Design the cover over the rear battery and fuse bay of an outdoor tracked carrier, 150 a year. Rain and hose water must run off it, and fuses must be reachable without removing it.

Positions: x rearward from the slewing axis, z from the ground.

- Hull sides: outer faces 396 apart, tops at z 328, sloping down from x 300 to z 300 at x 208. A cross wall at x 514 reaches z 330.
- Front: foam on the turntable plate's edge, x 208, z 328 to 338; squeezed to 4 mm.
- Rear: the same foam on a panel at x 659. The panel's cheeks are 400.8 apart inside and take an M6 screw each side at x 588, z 309.
- A separate hatch, 300 x 320, centred at x 470, is held by M5 screws at x 400 and 610, 150 either side of centre.
- The turning deck sweeps at z 347.
- Tracks pass 210 from the centre plane, below z 300.

Water that drips off the turntable plate is the main problem. The lid's nose therefore slopes from z 332 down to 306, then turns up into a lip to z 338. The lip presses the foam, and the valley behind it is a gutter that drains over the sides. A nose that ended 2 mm short of each skirt would let water fall through a slot 89 long onto the hull side's top edge, from where it could run in to the batteries. The nose therefore reaches both skirts, 396.4 wide, and both seams are welded shut over their whole length. At the gutter the skirts' edges lie 0.5 below its floor, and the welds are ground so that no bead dams it. The lip stays 9 below the deck.

The lid carries no load, so 2 mm DC01 is enough, laser-cut, folded, welded beside the nose and painted. Its skirts hang to z 280 and leave 396.4 inside, 0.2 play a side over the hull. Outside it measures 400.4, which slips between the panel's cheeks. It ends at x 655, where the rear foam is squeezed to 4.

The hatch opening is 250 x 270, so the hatch laps it by 25 all round. With bare steel on a flat top, water would creep under that lap onto the fuses. A strip of soft closed-cell foam, 6 wide and 3 thick, is therefore glued along the opening's edge, inside the screws. Round each screw two M5 washers, 10 across and 1 thick, are glued to the lid and stop the squeeze at 2. They clear the foam by 4; on a lap of 20 they would overlap it by 1. The hatch's designer is asked for screws M5 x 10, 2 longer than on bare steel: hatch, gap, lid and nut take 2 + 2 + 2 + 4. Four 7 mm holes take the collars of M5 weld nuts. They lie outside the foam, and water would drip through them: after painting, each nut is sealed to the lid all round from below with polyurethane sealant, and its screw goes in with medium thread locker, which shuts the thread and is renewed whenever the hatch has been off. One 6.6 mm hole in each skirt takes the M6 screws.

CAD program (CadQuery, mm):

```python
"""Rear lid."""

import math
import cadquery as cq

SIDES = (-1, 1)  # left, right
HULL_Y = 198
LID_T, LID_PLAY, LID_TOP, LID_SKIRT_Z = 2, 0.2, 332, 280  # the folded flanges spring to the hull's true width
LID_Y = HULL_Y + LID_PLAY + LID_T
REAR_LID_NOSE = 212
REAR_LID_KNEE = 300
REAR_LID_NOSE_Z = 306
REAR_LID_END = 655
LID_LIP_TOP = 338
REAR_LID_SCREW = (588, 309)
HATCH_X, HATCH_L, HATCH_W, HATCH_LAP = 470, 300, 320, 25  # the lap takes a foam strip and, round each screw, two washers
HATCH_SCREW_XS, HATCH_SCREW_Y = (400, 610), 150  # all four lie clear of the deck when it stands across
CLEAR = {3: 3.4, 4: 4.5, 5: 5.5, 6: 6.6, 8: 9, 10: 11, 12: 13.5, 16: 17, 20: 21}
NUT_HOLE = {5: 7, 6: 8, 10: 12.5}  # takes the collar of a weld nut

HATCH_SCREWS = [(x - HATCH_X, s * HATCH_SCREW_Y) for x in HATCH_SCREW_XS for s in SIDES]

start, lip = REAR_LID_KNEE + 1, REAR_LID_NOSE + LID_T
length, height = REAR_LID_END - start, LID_TOP - LID_SKIRT_Z

# folded sheet, with bends of inner radius LID_T
inside = (
    cq.Workplane("XY", origin=(start, 0, LID_SKIRT_Z))
    .box(length, 2 * (LID_Y - LID_T), height - LID_T, centered=(False, True, False))
    .edges("|X and >Z")
    .fillet(LID_T)
)
lid = (
    cq.Workplane("XY", origin=(start, 0, LID_SKIRT_Z))
    .box(length, 2 * LID_Y, height, centered=(False, True, False))
    .edges("|X and >Z")
    .fillet(2 * LID_T)
    .cut(inside)
)

# sloping nose and its lip, welded to the skirts along both sides
slope = math.atan2(LID_TOP - REAR_LID_NOSE_Z, REAR_LID_KNEE - lip)
knee_top = (REAR_LID_KNEE, LID_TOP)
knee_under = (REAR_LID_KNEE + LID_T * math.tan(slope / 2), LID_TOP - LID_T)
lip_inner = (lip, REAR_LID_NOSE_Z)
lip_outer = (REAR_LID_NOSE, REAR_LID_NOSE_Z - LID_T * math.tan(math.pi / 4 + slope / 2))
nose = (
    cq.Workplane("XZ")
    .polyline([
        (start, LID_TOP), knee_top, lip_inner, (lip, LID_LIP_TOP),
        (REAR_LID_NOSE, LID_LIP_TOP), lip_outer, knee_under, (start, LID_TOP - LID_T),
    ])
    .close()
    .extrude(LID_Y - LID_T, both=True)
)
for (x, z), r in (
    (knee_top, 2 * LID_T),
    (knee_under, LID_T),
    (lip_inner, LID_T),
    (lip_outer, 2 * LID_T),
):
    nose = nose.edges(cq.selectors.NearestToPointSelector((x, 0, z))).fillet(r)

# the skirts run on beside it, a little lower than its face, so that the gutter empties over them
skirt = (
    cq.Workplane("XZ", origin=(0, -(LID_Y - LID_T), 0))
    .polyline([
        (start, LID_SKIRT_Z),
        (start, LID_TOP - LID_T / 2),
        (REAR_LID_NOSE, REAR_LID_NOSE_Z - LID_T / 2),
        (REAR_LID_NOSE, LID_SKIRT_Z),
    ])
    .close()
    .extrude(LID_T)
    .edges("|Y").edges("<X").edges(">Z").fillet(2)
    .edges("|Y").edges("<X").edges("<Z").fillet(5)
)
lid = lid.union(nose).union(skirt).union(skirt.mirror("XZ"))

hatch = (
    cq.Workplane("XY", origin=(HATCH_X, 0, LID_TOP))
    .rect(HATCH_L - 2 * HATCH_LAP, HATCH_W - 2 * HATCH_LAP)
    .extrude(-LID_T)
    .edges("|Z")
    .fillet(12)
)
hatch_holes = (
    cq.Workplane("XY", origin=(HATCH_X, 0, LID_TOP))
    .pushPoints(HATCH_SCREWS)
    .circle(NUT_HOLE[5] / 2)
    .extrude(-LID_T)
)
screw_holes = (
    cq.Workplane("XZ")
    .center(*REAR_LID_SCREW)
    .circle(CLEAR[6] / 2)
    .extrude(LID_Y, both=True)
)

result = lid.cut(hatch).cut(hatch_holes).cut(screw_holes)
```
